A robot's forearm has a window through which a technician reaches the wires. Please design the piece that closes it.

The window is 72 x 14 mm with fully rounded ends. Round it runs a flat-bottomed recess of 80 x 22 mm, also with round ends and 1.2 mm deep, measured from the flat outer face of the painted casting. Window and recess share one centre.

The cover carries no load beyond a hand that leans on it. People touch this part of the arm, so nothing may scratch or catch a sleeve. It must come off for service without damage to the paint. Indoor use, 2,000 a year.

The recess already locates the cover, so a plain plate is enough, with no clips to break. It is moulded in PC-ABS, 79.6 x 21.6 mm, which leaves 0.2 mm of play all round.

At 2 mm thick it stands 0.8 mm above the casting. The upper edge is therefore rounded by 0.7 mm, so that a sleeve slides over it. At the gate a ramp does the same. The back is flat and rests on a 3.8 mm wide border round the window, wide enough for adhesive tape that peels off for service.

The sides have 2° of draft. The gate sits at one end, on a flat cut 0.5 mm inside the rim. Its stub then stays clear of the recess wall and needs no careful trimming. Alone, the flat would cut away nearly all of the rounding at that end, and leave a sharp corner about 6 mm wide, almost 0.8 mm above the casting, that could scratch or catch a sleeve. A ramp of 30° therefore rises from the flat to the top. It starts about 0.2 mm below the casting's face and meets the top at a blunt 150°. The flat under it is still 1 mm high, which leaves room for the gate.

The model, in FreeCAD:

```python
"""Forearm side cover. Closes the window over the forearm's wires."""

import math
import FreeCAD as App
import Part
from FreeCAD import Vector

GATE_FLAT = 0.5                     # off the rim of a moulding that lies in a recess


def sin(a):
    return math.sin(math.radians(a))


def cos(a):
    return math.cos(math.radians(a))


def cut_off(shape, point, normal):
    """Cuts away what lies beyond the plane through point, on the side of its normal."""
    size = 100
    block = Part.makeBox(size, size, size, Vector(-size / 2, -size / 2, 0))
    block.Placement = App.Placement(point, App.Rotation(Vector(0, 0, 1), normal))
    return shape.cut(block)


def gate_flat(shape, rim):
    """Cuts a flat on the part's rim toward +X, which keeps the gate's vestige off the wall of its recess."""
    return cut_off(shape, Vector(rim - GATE_FLAT, 0, 0), Vector(cos(2), 0, sin(2)))


length, width, sunk, t, play = 80, 22, 1.2, 2, 0.2

r = width / 2 - play
r_top = r - t * math.tan(math.radians(2))
x = length / 2 - play - r           # centre of the round ends

middle = Part.Face(Part.makePolygon([
    Vector(-x, -r, 0),
    Vector(-x, r, 0),
    Vector(-x, r_top, t),
    Vector(-x, -r_top, t),
    Vector(-x, -r, 0),
])).extrude(Vector(2 * x, 0, 0))
ends = []
for side in (-1, 1):
    end = Part.makeCone(r, r_top, t, Vector(0, 0, 0), Vector(0, 0, 1), 180)
    end.rotate(Vector(0, 0, 0), Vector(0, 0, 1), -90 * side)
    end.translate(Vector(side * x, 0, 0))
    ends.append(end)
cover = middle.multiFuse(ends).removeSplitter()

cover = cover.makeFillet(0.7, [e for e in cover.Edges if e.CenterOfMass.z > t - 0.01])
cover = gate_flat(cover, length / 2 - play)
# A ramp from just below the casting's face to the top, where the flat has cut the rounding away
cover = cut_off(cover, Vector(length / 2 - play - GATE_FLAT, 0, sunk - 0.2), Vector(sin(30), 0, cos(30)))

result = cover
Part.show(result)
```
